This is the lower half of a quadcopter's folding arm, for rotors that turn anticlockwise; 600,000 a year. From the seam with the upper half and the pivot axis: it turns on a 3.4 mm post in a fork 2.2 mm deep. The fork has a sprung nub, 2.85 to 3.75 mm from the axis, with a 0.2 mm crest that rises to 1.5 mm below the seam. Seen from above, the nub stands 80° clockwise of the arm when open and 35° anticlockwise when folded, and must hold both. At 19.5 mm sits a warm motor, 7 mm across, its end 10 mm down, or 10.5 mm for a long one. Its two 0.5 mm leads pass the post on the anticlockwise side. The upper half's loop, 6 mm wide, hangs 2.5 mm below the seam with a 1.2 mm bar. A soft foot, with a 2.4 mm neck 1.8 mm long and a 3.1 mm barb, seats 16.8 mm down and brings up to 10 N.

Two grooves under the hub, at the nub's two angles, hold the arm. Their floors lie 0.25 mm below the free nub's crest, so the spring always presses. Their flanks slope at 30°, which the crest can climb when a hand folds the arm. Beside the post, the hub is hollowed only on the side that the leads use; the other stays solid, which makes the hub stronger.

I mould it in ABS. The pod grips the can with a 6.95 mm land, 1.5 mm long, between three cooling slots. The slots let the wall give, and they run out through the floor, so the mould needs no slides. Under the can, 0.6 mm stays free for a long motor, and four ribs keep it off its leads in a crash.

A square barb, 2.6 mm wide, catches the loop, and two keys beside the wire channel line up the halves. The foot's barb snaps in behind a 2.4 mm hole. One pip under the beam marks the arm for anticlockwise rotors.

CAD program (CadQuery, mm):

```python
"""Lower arm A. Front left and rear right."""

import math
import cadquery as cq

WALL = 1
DRAFT = 1  # degrees
SLOPE = math.tan(math.radians(DRAFT))
SEAM = 21  # shell, canopy, forks and arm halves all part at this height
GAP = 0.1  # between mouldings that only meet
LEAD_IN = 0.3
ARM = 19.5  # pivot to rotor
SWEEP = 30  # an open arm points this far fore or aft of straight out
FOLD = 115
CAN_D = 7
CAN_L = 16
CAN_TOP = 27
PIPS = {1: 1, -1: 2}
PIP_D = 1.2
PIP_H = 0.25
PIP_PITCH = 1.6
BEAM_W, BEAM_HALF, BEAM_EDGE = 4.4, 2.1, 0.4
KNUCKLE_D, KNUCKLE_BORE, KNUCKLE_ROOM_D = 7.2, 3.65, 5.4  # the bore, and the room for the leads round it
CHANNEL_W, CHANNEL_HALF, CHANNEL_FLARE = 1.2, 0.7, 4.6  # the leads' way along the beam widens toward the knuckle
KEY_FROM, KEY_TO, KEY_HALF = 11.5, 13.5, 1.2  # two keys beside the channel line the halves up
WINDOW_FRONT = -1.5  # the leads leave the knuckle through a window behind this; before it the halves bear on each other
POD_D = 9.2
POD_TOP = 28.2
POD_BOTTOM = 6.7
POD_EDGE = 0.4
POD_TAPER = 0.15  # a side, from the seam to either end
COLLAR_D, COLLAR_UP, COLLAR_DOWN = 10, 0.6, 1.2
CAN_GRIP, CAN_GRIP_L = 6.95, 1.5  # the land between the slots grips it, and pushes it up to the lip as the pod closes
CAN_SPARE = 0.6  # under the can, for motors up to 16.5 long
DUCT_W, DUCT_R = 3.5, 5.35  # the leads climb inside this rib
SLOT_W, SLOT_TOP, SLOT_ANGLES = 1.7, 14.6, (0, 105, -105)
LEDGE_R, LEDGE_ANGLES = 2.8, (50, -50, 142, -142)  # four ribs keep the can off its leads in a crash
LOOP_W = 6
LOOP_BOTTOM = 18.5
LOOP_BAR = 1.2
BARB_R, BARB_W = 4.95, 2.6  # the loop catches 0.3 under this, with GAP to spare along the pod
BOSS_D, BOSS_BOTTOM = 5.4, 4.2
PEG_SEAT = 2.4
PEG_NECK_L = 1.8
PEG_BARB_D = 3.1
FORK_HALF = BEAM_HALF + GAP
NUB_ANGLE = 50
NUB_H = 0.7
NUB_TO = 3.75
RAMP = 30
NUB_PRELOAD = 0.25  # the nub is drawn so far into its groove's floor: the finger always presses
BAND = SEAM - FORK_HALF


def polar(r, angle):
    return r * math.cos(math.radians(angle)), r * math.sin(math.radians(angle))


def both_sides(half):
    return [*half, *((-x, *rest) for x, *rest in reversed(half))]


def tapered(d, z0, z1, at=(0, 0)):
    """A round boss or core pin, d across at z0, that narrows with the draft toward z1."""
    height = abs(z1 - z0)
    return cq.Workplane(obj=cq.Solid.makeCone(d / 2, d / 2 - SLOPE * height, height, (*at, z0), (0, 0, z1 - z0)))


def rib(x0, x1, y0, y1, z0, z1):
    """A rectangular rib or pocket, full size at z0, that narrows with the draft toward z1."""
    lean = SLOPE * abs(z1 - z0)
    return (
        cq.Workplane("XY", origin=((x0 + x1) / 2, (y0 + y1) / 2, z0))
        .rect(x1 - x0, y1 - y0)
        .workplane(offset=z1 - z0)
        .rect(x1 - x0 - 2 * lean, y1 - y0 - 2 * lean)
        .loft(ruled=True)
    )


def nub(height, flank, start, stop, angle, z):
    """A radial ridge with sloping flanks, standing on z: the detent's nub, or the groove that it drops into."""
    foot = GAP + height / math.tan(math.radians(flank))
    return (
        cq.Workplane(cq.Plane((*polar(start, angle), z), (*polar(1, angle + 90), 0), (*polar(1, angle), 0)))
        .polyline([(-foot, 0), (foot, 0), (GAP, height), (-GAP, height)])
        .close()
        .extrude(stop - start)
    )


def beam(side, width, depth, start, stop, edge):
    """A length of the beam, from the seam up (1) or down (-1)."""
    outer = width / 2 - SLOPE * depth
    return (
        cq.Workplane("YZ", origin=(start, 0, 0))
        .polyline(both_sides([(width / 2, SEAM), (outer, SEAM + side * depth)]))
        .close()
        .extrude(stop - start)
        .edges("|X")
        .edges(">Z" if side > 0 else "<Z")
        .chamfer(edge)
    )


def pod(z):
    """The pod's barrel from the seam to z, with the rib that holds the leads."""
    barrel = cq.Solid.makeCone(POD_D / 2, POD_D / 2 - POD_TAPER, abs(z - SEAM), (ARM, 0, SEAM), (0, 0, z - SEAM))
    return (
        cq.Workplane(obj=barrel)
        .edges(">Z" if z > SEAM else "<Z")
        .fillet(POD_EDGE)
        .union(duct(DUCT_W, DUCT_R, LEAD_IN + WALL, z - math.copysign(POD_EDGE + GAP, z - SEAM)))
    )


def duct(width, reach, corner, z):
    """The rib on the pod's inner side, or the passage in it, from the seam to z."""
    ends = [
        cq.Sketch().rect(reach - 2 * k, width - 2 * k).vertices().fillet(corner).moved(cq.Location((0, 0, height)))
        for height, k in ((SEAM, 0), (z, POD_TAPER))
    ]
    return cq.Workplane("XY", origin=(ARM - reach / 2, 0, 0)).placeSketch(*ends).loft(ruled=True)


def arm_outside(side):
    top = POD_TOP if side > 0 else POD_BOTTOM
    notch = cq.Workplane("XY", origin=(ARM + POD_D / 2, 0, SEAM)).box(
        POD_D / 2, LOOP_W + (-2 * WALL if side > 0 else 3 * GAP), 2 * COLLAR_DOWN
    )
    return (
        tapered(COLLAR_D, SEAM, SEAM + (COLLAR_UP if side > 0 else -COLLAR_DOWN), (ARM, 0))
        .cut(notch)
        .union(pod(top))
        .union(tapered(KNUCKLE_D, SEAM, SEAM + side * BEAM_HALF))
        .union(beam(side, BEAM_W, BEAM_HALF, 0, ARM, BEAM_EDGE))
    )


def arm_inside(side, ways=(-1, 1)):
    """Pivot bore, the groove round the post on these sides of the arm, the channel and the duct: the way of the motor's leads."""
    edge = [polar(KNUCKLE_ROOM_D / 2 - GAP, 60), (CHANNEL_FLARE, CHANNEL_W / 2), (ARM - CAN_D / 4, CHANNEL_W / 2)]
    inside = (
        cq.Workplane("XY", origin=(0, 0, SEAM))
        .circle(KNUCKLE_ROOM_D / 2)
        .extrude(side * CHANNEL_HALF)
        .polyline([*((x, -y) for x, y in edge), *reversed(edge)])
        .close()
        .extrude(side * CHANNEL_HALF)
    )
    for way in {-1, 1} - set(ways):
        inside = inside.cut(
            cq.Workplane("XY", origin=(0, way * (CHANNEL_W + KNUCKLE_D) / 2, SEAM))
            .box(2 * CHANNEL_FLARE, KNUCKLE_D, 2 * BEAM_HALF)
        )
    passage = duct(
        DUCT_W - 1.9 * WALL, DUCT_R - 0.9 * WALL, LEAD_IN, CAN_TOP - GAP * 3 if side > 0 else POD_BOTTOM + 1.5 * WALL
    )
    window = cq.Workplane("XY", origin=(WINDOW_FRONT - KNUCKLE_D / 2, 0, SEAM)).box(
        KNUCKLE_D, 2 * KNUCKLE_D, 2 * CHANNEL_HALF
    )
    bore = cq.Workplane("XY", origin=(0, 0, SEAM)).circle(KNUCKLE_BORE / 2).extrude(1.5 * BEAM_HALF, both=True)
    return inside.union(passage).union(window).union(bore)


def pod_slots():
    """The cooling slots run out through the pod's floor."""
    outline = both_sides([(SLOT_W / 2 + 2 * GAP, BOSS_BOTTOM), (SLOT_W / 2, SLOT_TOP)])
    slot = cq.Sketch().polygon([*outline, outline[0]]).vertices(">Y").fillet(0.7)
    slots = []
    for angle in SLOT_ANGLES:
        x, y = polar(BOSS_D / 2 + GAP, angle)
        plane = cq.Plane((ARM + x, y, 0), (*polar(1, angle + 90), 0), (*polar(1, angle), 0))
        slots.append(cq.Workplane(plane).placeSketch(slot).extrude(POD_D / 2))
    return slots


def detent_grooves(hand):
    """The open and the folded position, for an arm whose rotor turns anticlockwise (1) or clockwise (-1)."""
    angles = (NUB_ANGLE + SWEEP, NUB_ANGLE + SWEEP - FOLD)
    return [nub(NUB_H - NUB_PRELOAD, RAMP, KNUCKLE_ROOM_D / 2, NUB_TO + 3 * GAP, -hand * angle, BAND) for angle in angles]


def lower_arm_outside():
    catch = LOOP_BOTTOM + LOOP_BAR + GAP
    barb = (
        cq.Workplane("XZ", origin=(ARM, 0, 0))
        .polyline([
            (CAN_D / 2 + 0.5, catch), (BARB_R, catch), (BARB_R, catch + LEAD_IN),
            (POD_D / 2, SEAM), (CAN_D / 2 + 0.5, SEAM),
        ])
        .close()
        .revolve(360, (0, 0), (0, 1))
        .intersect(cq.Workplane("XY", origin=(ARM + POD_D / 2, 0, SEAM)).box(POD_D / 2, BARB_W, 2 * BEAM_HALF))
    )
    bore_lead_in = cq.Solid.makeCone(
        KNUCKLE_BORE / 2 + LEAD_IN, KNUCKLE_BORE / 2, LEAD_IN, (0, 0, SEAM - BEAM_HALF), (0, 0, 1)
    )
    return (
        arm_outside(-1)
        .union(barb)
        .union(tapered(BOSS_D, POD_BOTTOM, BOSS_BOTTOM, (ARM, 0)))
        .edges("<Z")
        .fillet(LEAD_IN)
        .cut(cq.Workplane(obj=bore_lead_in))
    )


def can_room():
    floor, land = POD_BOTTOM + WALL, CAN_TOP - CAN_L - CAN_SPARE
    room = (
        cq.Workplane("XZ", origin=(ARM, 0, 0))
        .polyline([
            (0, floor), (CAN_GRIP / 2 - SLOPE * (land - floor), floor), (CAN_GRIP / 2, land),
            (CAN_GRIP / 2, land + CAN_SPARE + CAN_GRIP_L), (CAN_D / 2 + GAP / 10, SLOT_TOP - WALL),
            (CAN_D / 2 + GAP, SEAM - 2 * LEAD_IN), (CAN_D / 2 + LEAD_IN, SEAM), (0, SEAM),
        ])
        .close()
        .revolve(360, (0, 0), (0, 1))
    )
    ledge = rib(LEDGE_R, POD_D / 2, -WALL / 2, WALL / 2, floor, land)
    for angle in LEDGE_ANGLES:
        room = room.cut(ledge.rotate((0, 0, 0), (0, 0, 1), angle).translate((ARM, 0, 0)))
    return room


hand = 1

arm = lower_arm_outside()
for groove in detent_grooves(hand):
    arm = arm.cut(groove)
arm = arm.cut(arm_inside(-1, [hand])).cut(can_room())
for slot in pod_slots():
    arm = arm.cut(slot)
for way in (-1, 1):
    y0, y1 = sorted((way * CHANNEL_W / 2, way * KEY_HALF))
    arm = arm.union(rib(KEY_FROM, KEY_TO, y0, y1, SEAM, SEAM + CHANNEL_HALF - GAP))
arm = arm.cut(cq.Workplane("XY", origin=(ARM, 0, BOSS_BOTTOM)).circle(PEG_SEAT / 2).extrude(PEG_NECK_L))
arm = arm.cut(tapered(PEG_BARB_D + 2 * GAP, POD_BOTTOM + WALL, BOSS_BOTTOM + PEG_NECK_L, (ARM, 0)))
for k in range(PIPS[hand]):
    pip = cq.Solid.makeCone(
        PIP_D / 2 - GAP, PIP_D / 2, PIP_H, (ARM / 2 + k * PIP_PITCH, 0, SEAM - BEAM_HALF - PIP_H), (0, 0, 1)
    )
    arm = arm.union(cq.Workplane(obj=pip))

result = arm
```
